Two planet carriers face each other on one axis in a gearbox. The first turns at up to 215 rpm and the second stands still; this part keeps their steel faces from rubbing.

Take the first carrier's end face as datum. It is flat from 74 to 114 mm diameter. The second carrier's face lies 1.8 mm away and has an 84 mm hole. A sun gear, 77.2 mm over its tooth tips, passes through the middle and turns with the first carrier.

The gears are spur gears, so there is no steady thrust, only light knocks and some weight when the machine leans. Gear oil splashes everywhere. Leave the carriers 0.2 to 0.4 mm of end play. Yearly need: 1,500.

A flat ring of phosphor bronze does this, since it runs against steel on both sides in oil. At 1.5 mm thick it leaves 0.3 mm of the 1.8 mm gap as end play, and another thickness can be picked if the castings stack up differently.

The 77.6 mm bore clears the sun's tips by 0.2 mm a side, so the sun keeps the ring centred and nothing has to hold it. The outside is 110 mm, inside the first carrier's 114 mm face. Against the second carrier it bears from 84 to 110 mm, a band 13 mm wide.

It is laser-cut from sheet: with only 1,500 a year, a blanking die isn't worth making.

The part in OpenSCAD (millimetres):

```openscad
// Thrust plate.

$fn = 360;

washer_t = 1.5;
thrust_plate = [77.6, 110, washer_t];  // bore, outside, width

eps = 0.01;

module make_ring(bore, outside, width) {
    difference() {
        cylinder(d = outside, h = width);
        translate([0, 0, -eps])
            cylinder(d = bore, h = width + 2 * eps);
    }
}

make_ring(thrust_plate[0], thrust_plate[1], thrust_plate[2]);
```
